A tubular hoop on the front of a mulcher pushes tall stems over before they reach the engine. Its two legs stand in sockets on the head's flat side plates. Design one socket.

- The leg is a 25 mm round tube leaning 30 degrees forward. Measure along it from its lower end.
- It has 8.5 mm holes in its rear wall, at 30 and 78 mm, for M8 clamp screws that pass in and bear on its far wall.
- The hoop's top is at 336 mm. Stems push it rearward with 500 N at the middle, so each leg takes half.
- The hoop must come off for transport, also when dirty.
- Rain must not stand inside.
- 600 a year.

A standard pipe of 33.7 x 4 mm has a nominal bore of 25.7 mm, 0.7 mm more than the 25 mm leg. As bought that isn't sure: 0.5 mm off the diameter and 0.4 mm more wall, both usual tolerances, leave only 24.4 mm, and a welded pipe has a seam inside too. So the bore, drawn at 25.7 mm, must be drilled through at 26 mm before welding, which leaves 1 mm for paint and dirt. The socket is then a sawn and drilled length of S235 pipe, welded along its side to the plate.

Half of 500 N, square to the leaning leg, is 217 N. I make the socket 80 mm long, from 14 to 94 mm on the leg. The clamp screws press the leg on the socket's front wall, so the upper screw takes the push, not the mouth. The push acts 258 mm above that screw and makes 56 N m there. The screw is 64 mm above the socket's lower end, so the wall there takes about 870 N and the screw about 1090 N, besides the clamping force. That is little for an M8 screw. A shorter socket would raise these forces.

Two 8.5 mm holes, 16 and 64 mm from its lower end, go through one wall only and match the leg's. A nut is welded over each, since the pipe's wall is too thin for a good M8 thread. Both ends stay open, so water runs out.

The part in FreeCAD (millimetres):

```python
"""Push socket. z runs up its axis from its own lower end, which is at 14 mm on the leg; +x is its rear."""

import FreeCAD as App
import Part
from FreeCAD import Vector

SOCKET_TUBE = (33.7, 4)
SOCKET_L = 80
SOCKET_SCREWS = (16, 64)
SOCKET_HOLE = 8.5


def rod(a, b, d):
    run = Vector(*b) - Vector(*a)
    return Part.makeCylinder(d / 2, run.Length, Vector(*a), run)


def round_tube(d, wall, length):
    outer = Part.makeCylinder(d / 2, length)
    return outer.cut(Part.makeCylinder(d / 2 - wall, length))


socket = round_tube(*SOCKET_TUBE, SOCKET_L)
socket = socket.cut([rod((0, 0, z), (SOCKET_TUBE[0], 0, z), SOCKET_HOLE) for z in SOCKET_SCREWS])  # a nut is welded over each

result = socket
Part.show(result)
```
